A hand-set sonar sensor sits at the end of a telescopic boom, and this is the sliding member. It runs in a bare aluminium sleeve, whose 11 mm bore extends from 34 to 105 mm from the boom's root axis. An M5 lock screw enters that bore from the side at 98 mm, with its tip 2.5 mm from the centre line. The sensor's post, 13 mm thick with an 8.2 mm cross hole, is clamped between an M8 nut and an M8 dome nut, and its axis must travel from 169 to 219 mm from the root. The rod mustn't turn or fall out. Branches push with up to 20 N on the sensor, whose middle can be turned to 49 mm ahead of its post's axis. Two a year; it gets damp and is slid by hand.

Stainless 303 turns cleanly and won't rust. In the damp, though, the aluminium bore can corrode against it and seize the rod, so the rod is greased before it goes in, and again when it runs dry. The body is 10.94 mm across and 118 mm long, ground to slide with 0.06 mm of play. Pushed in, it ends 1 mm short of the bore's bottom; drawn out, 20 mm stays inside.

A 5.1 mm wide groove with a flat floor takes the lock screw's tip. Its end centres are 50 mm apart, so it gives exactly the travel asked and ends it both ways. It also stops the rod from turning, and 10 mm of full rod remains beyond it. Tightened, the screw presses on the groove's floor, so any burr stays off the sliding surface.

The front is a 31 mm M8 stud for nut, post and dome nut. At full reach, with the sensor turned forward, a sideways 20 N acts 163 mm from the bore's mouth: 3.3 N m, or about 41 MPa in the grooved section. It acts 65 mm from the stud's root: 1.3 N m, or about 49 MPa in the thread's core. Both are far below the 200 MPa or so at which 303 yields.

The part in build123d (millimetres):

```python
"""Boom rod. The lock screw's tip runs in its groove, which ends the travel both ways.

z = 0 is the axis of the sensor's post, not the boom's root; z points to the front, and x to the lock screw.
"""

import math
from build123d import *

LEAD_IN = 0.5
REACH_MIN, REACH_MAX = 169, 219
BOOM_THREAD = 8
LOCK_AT = 98
ROD_D, ROD_L, ROD_NECK, ROD_STUD_L = 11, 118, 16, 31
GROOVE_W, GROOVE_DEPTH, ROD_PLAY, ROD_CENTRE_D = 5.1, 3, 0.06, 2


def half_section(points):
    """A turned piece's half section, from (diameter, z) corners."""
    with BuildSketch(Plane.XZ) as section:
        with BuildLine():
            Polyline([(d / 2, z) for d, z in points], close=True)
        make_face()
    return section.sketch


def shaft_outline(steps, end, lead=LEAD_IN):
    """(diameter, z) corners of a stepped round from its (diameter, start) steps, with every outside corner chamfered."""
    corners = [(steps[0][0] - 2 * lead, steps[0][1]), (steps[0][0], steps[0][1] + lead)]
    for (before, _), (after, z) in zip(steps, steps[1:]):
        if abs(after - before) <= 2 * lead:
            corners += [(before, z - lead), (after, z)]
        elif after > before:
            corners += [(before, z), (after - 2 * lead, z), (after, z + lead)]
        else:
            corners += [(before, z - lead), (before - 2 * lead, z), (after, z)]
    return corners + [(steps[-1][0], end - lead), (steps[-1][0] - 2 * lead, end)]


def centre_hole(d, z, way):
    """(diameter, z) corners of a 60 degree centre hole that goes in along way, from its tip to its mouth."""
    return [(0, z + way * d / 2 / math.tan(math.radians(30))), (d, z)]


ROD_OUTSIDE = shaft_outline([(ROD_D - ROD_PLAY, -ROD_NECK - ROD_L), (BOOM_THREAD, -ROD_NECK)], ROD_STUD_L - ROD_NECK)
GROOVE_ENDS = (LOCK_AT - REACH_MAX, LOCK_AT - REACH_MIN)


def rod_groove():
    with BuildSketch(Plane.YZ.offset(ROD_D / 2 - GROOVE_DEPTH)) as floor:
        with Locations((0, sum(GROOVE_ENDS) / 2)):
            SlotCenterToCenter(REACH_MAX - REACH_MIN, GROOVE_W, rotation=90)
    return floor.sketch


with BuildPart() as rod:
    revolve(half_section([(0, ROD_OUTSIDE[0][1]), *ROD_OUTSIDE, *centre_hole(ROD_CENTRE_D, ROD_OUTSIDE[-1][1], -1)[::-1]]), Axis.Z)
    extrude(rod_groove(), ROD_D, mode=Mode.SUBTRACT)

result = rod.part
```
